Your part sits on a toy motor's shaft and drives a plastic gear above it. Measure along the shaft from the motor's face.

The shaft is 2 mm in diameter, knurled near its end, and stops at 10 mm. The gear's axis crosses over the shaft's line further out, at 12.5 mm. The gear is 1.5 mm wide and has 44 straight teeth of full thickness, module 0.5 and 20° pressure angle, and its axis is 13.5 mm above the shaft's. One turn of the motor must move it by one tooth. Seen from the shaft's end the motor turns anticlockwise, and the gear's lowest teeth must then move away from the motor.

A plate fills the first 2.5 mm in front of the motor. It goes on after your part, through a 6.35 mm hole. Expect up to 9,500 rpm under load, a trace of grease, and 14.5 N along the axis for a moment when the toy lands. It is pressed on at the factory, to a definite depth. 20,000 a year.

The gear sits 2.5 mm beyond the end of the shaft, so the thread has to overhang it. The worm is 10 mm long: 5 mm grips the shaft and 5 mm reaches on, past the gear's axis by 2.5 mm. The teeth touch only within about 1.4 mm of that axis, measured along the worm.

The centre distance leaves a pitch diameter of 5 mm, and the outside is 6 mm, which passes the plate's hole. One start with a lead of 1.57 mm moves one tooth a turn. The direction asked for makes it left-handed. Straight gear teeth in a thread that leans 5.7° need room, so the groove is 0.13 mm wider than half the pitch.

The bore is 1.95 mm and narrows to 1.4 mm at a step, on which the shaft stops. Under the thread's root 0.9 mm of wall remains round the shaft.

I mould it in nylon, which stands the press fit and runs well on a plastic gear. Three jaws that draw straight out of the thread save an unscrewing tool; with only two, the flanks beside their parting would catch by 0.04 mm.

The part in FreeCAD (millimetres):

```python
"""Worm. z = 0 is its free end, 15 mm from the motor's face, and z runs back toward the motor; x points up to the gear.
The constants that end in _X are measured from the gear's axis toward the motor."""

import FreeCAD as App
import Part
from FreeCAD import Vector
from math import cos, pi, radians, sin, tan

MODULE = 0.5
PRESSURE_ANGLE = 20
ROOT_R = 0.15
WORM_PITCH_D = 5
WORM_LENGTH = 10
WORM_BORE = 1.95  # on the knurled end of the motor's 2 mm shaft
WORM_CORE_D = 1.4  # beyond the step on which that shaft stops
WORM_THINNING = 0.13  # all the backlash, with room for straight teeth in a thread that leans 5.7 degrees
WORM_TIP_X = -2.5
LEAD = pi * MODULE
FRONT_PLATE_X = 37.5  # the motor's far end, where another plate holds it
MOUTH = 0.3  # lead-in of moulded bores
MOTOR_LENGTH = 25
MOTOR_SHAFT_OUT = 10
MOTOR_X = FRONT_PLATE_X - MOTOR_LENGTH  # the can's face
WORM_SEAT = WORM_TIP_X + WORM_LENGTH - (MOTOR_X - MOTOR_SHAFT_OUT)  # how deep the shaft sits in the worm

# Single start, left hand: as the motor turns anticlockwise, seen from the shaft's end, the gear's lowest teeth move away from it
pitch_r = WORM_PITCH_D / 2
root_r, tip_r = pitch_r - 1.25 * MODULE, pitch_r + MODULE
half_gap = lambda r: (LEAD / 2 + WORM_THINNING) / 2 + (r - pitch_r) * tan(radians(PRESSURE_ANGLE))
out_r = tip_r + 0.1

# The groove's root corners are rounded by ROOT_R
half_turn = radians(90 - PRESSURE_ANGLE) / 2
trim = ROOT_R * tan(half_turn)
flank_r = root_r + trim * cos(radians(PRESSURE_ANGLE))
mid_r = root_r + ROOT_R * (1 - cos(half_turn))
root_z = half_gap(root_r) - trim
mid_z = root_z + ROOT_R * sin(half_turn)

root_low, root_high = Vector(root_r, 0, -root_z), Vector(root_r, 0, root_z)
flank_low, flank_high = Vector(flank_r, 0, -half_gap(flank_r)), Vector(flank_r, 0, half_gap(flank_r))
out_low, out_high = Vector(out_r, 0, -half_gap(out_r)), Vector(out_r, 0, half_gap(out_r))
groove = Part.Wire([
    Part.LineSegment(flank_low, out_low).toShape(),
    Part.LineSegment(out_low, out_high).toShape(),
    Part.LineSegment(out_high, flank_high).toShape(),
    Part.Arc(flank_high, Vector(mid_r, 0, mid_z), root_high).toShape(),
    Part.LineSegment(root_high, root_low).toShape(),
    Part.Arc(root_low, Vector(mid_r, 0, -mid_z), flank_low).toShape(),
])
count = int(WORM_LENGTH / LEAD) + 3
path = Part.Wire(Part.makeLongHelix(LEAD, count * LEAD, pitch_r, 0, True))
turns = path.makePipeShell([groove], True, True)
if turns.Volume < 0:
    turns.reverse()

# A groove lies on top where the gear's lowest tooth stands
first = -WORM_TIP_X % LEAD - 2 * LEAD
worm = Part.makeCylinder(tip_r, WORM_LENGTH).rotated(Vector(0, 0, 0), Vector(0, 0, 1), 90)
# The motor's shaft stops on the step in the bore
worm = worm.cut(Part.makeCylinder(WORM_CORE_D / 2, WORM_LENGTH))
worm = worm.cut(Part.makeCylinder(WORM_BORE / 2, WORM_SEAT, Vector(0, 0, WORM_LENGTH - WORM_SEAT)))
worm = worm.cut(Part.makeCone(WORM_BORE / 2, WORM_BORE / 2 + MOUTH, MOUTH, Vector(0, 0, WORM_LENGTH - MOUTH)))
worm = worm.cut(turns.translated(Vector(0, 0, first)))

result = worm
Part.show(result)
```
